A robot's plastic skirt hangs from its steel deck on four of these, 8,000 a year. Datum: z 0 is the deck's underside, and y 0 the plane on which the skirt's screw bosses end, with y outward.

The deck is 4 mm thick and has 5 mm holes at y −14 and −28. The skirt has two bosses, 8.4 mm across, one above the other at z −26 and −120; their screws are driven from inside. A lower steel plate has its top at z −144.

For a battery change the skirt's front half comes off together with its brackets, and the technician reaches only the top of the deck.

A 200 N kick at z −144 is shared by two brackets. After 1 mm of movement there, the skirt rests on the lower plate's edge.

The screws to the deck must come out from above, with no nut to hold below. So the bracket itself carries the threads: two M4 in its top leg. That sets the thickness, since 4 mm gives 5.7 turns.

It is an angle of S235, laser cut, bent once, tapped and zinc plated. It is 24 mm wide, with a 36 mm leg under the deck and a 130 mm leg down the skirt, which ends 14 mm above the lower plate. Two 5 mm holes meet the bosses.

In a kick it acts as a spring. Bending it 1 mm at z −144 takes 3EI/L³ = 27 N, and 27 × 144 / 64 mm³ is 61 MPa; then the plate takes the rest. Without the plate, 100 N would bring it to 225 MPa, close to yield.

CAD program (CadQuery, mm):

```python
"""Skirt bracket."""

import cadquery as cq

BRACKET_T = 4
DECK_Z = 246
SKIRT_BOSS_Z = (126, 220)
SKIRT_BRACKET_TAPS = (14, 28)

width, height, root = 24, DECK_Z - SKIRT_BOSS_Z[0] + 10, 36

# A bend of radius one thickness, with its leg
bracket = (
    cq.Workplane("YZ")
    .moveTo(-root, 0)
    .lineTo(-2 * BRACKET_T, 0)
    .tangentArcPoint((0, -2 * BRACKET_T), relative=False)
    .lineTo(0, -height)
    .lineTo(-BRACKET_T, -height)
    .lineTo(-BRACKET_T, -2 * BRACKET_T)
    .tangentArcPoint((-2 * BRACKET_T, -BRACKET_T), relative=False)
    .lineTo(-root, -BRACKET_T)
    .close()
    .extrude(width / 2, both=True)
)

boss_holes = (
    cq.Workplane("XZ")
    .pushPoints([(0, z - DECK_Z) for z in SKIRT_BOSS_Z])
    .circle(5 / 2)
    .extrude(BRACKET_T)
)

# Plain bores at the threads' major diameter.
tapped = (
    cq.Workplane("XY")
    .pushPoints([(0, -back) for back in SKIRT_BRACKET_TAPS])
    .circle(4 / 2)
    .extrude(-BRACKET_T)
)

result = bracket.cut(boss_holes).cut(tapped)
```
